Design the round blade of a 12 inch (304.8 mm) meat slicer. It turns at about 317 rpm on a hub whose 40 mm spigot and flat seat lie 14 mm behind the plane of the cutting edge, held by three countersunk M5 screws on a 57 mm circle. A cover disc of 251 mm diameter stands still in front of the blade, no further forward than the edge plane; its back lies 7 mm behind that plane near the hub and 3.5 mm at its rim, and the two must never touch. A fixed guard ring of 154 mm inner radius surrounds the edge. Food drags on the edge with up to 50 N. Staff resharpen it in place with a stone set at 28° to the front face, and salt, acid and water reach it daily. The yearly number is 1,500.

An edge that meets salt and acid and is ground in the shop needs a hardenable stainless steel: 420, hardened to 54 HRC.

The blade is a dish. A 254 mm recess takes the cover with 2 to 3 mm of air behind it, and leaves a flat land 25 mm wide next to the edge. Behind the land the back falls away, so the slice peels off. The web is 4.5 mm thick at the hub, enough to sink the screw heads flush, and about 2.5 mm at the recess's rim.

Forging brings the dish near its shape. It is then turned and drilled, hardened in air and ground on its faces. The 28° bevel, 2.2 mm deep, comes last, because a thin edge would warp or burn in hardening.

At 50 N on the edge the screws pass 50 x 152 = 7.6 N m, or 89 N each at 28.5 mm radius.

The part in CadQuery (millimetres):

```python
"""Knife."""

from math import radians, tan
import cadquery as cq

KNIFE_D, KNIFE_BORE, KNIFE_SEAT, KNIFE_WEB, RECESS_D, RECESS, KNIFE_PCD, BEVEL = 304.8, 40, -14, 4.5, 254, 5.5, 57, 28
FACET = 2.2  # the knife's thickness where the ground bevel ends

KNIFE_FRONT = [(KNIFE_BORE, KNIFE_SEAT + KNIFE_WEB), (90, KNIFE_SEAT + KNIFE_WEB), (RECESS_D, -RECESS), (RECESS_D, 0), (KNIFE_D, 0)]
FACET_D = KNIFE_D - 2 * FACET / tan(radians(BEVEL))
KNIFE_BACK = [(KNIFE_BORE, KNIFE_SEAT), (90, KNIFE_SEAT), (RECESS_D - 4, -8.5), (FACET_D, -FACET)]

knife = (
    cq.Workplane("XZ")
    .polyline([(d / 2, z) for d, z in KNIFE_BACK + KNIFE_FRONT[::-1]])
    .close()
    .revolve(360, (0, 0, 0), (0, 1, 0))
    .copyWorkplane(cq.Workplane("XY", origin=(0, 0, KNIFE_SEAT + KNIFE_WEB)))
    .polarArray(KNIFE_PCD / 2, 90, 360, 3)
    .cskHole(5.5, 11.2, 90)
)

result = knife
```
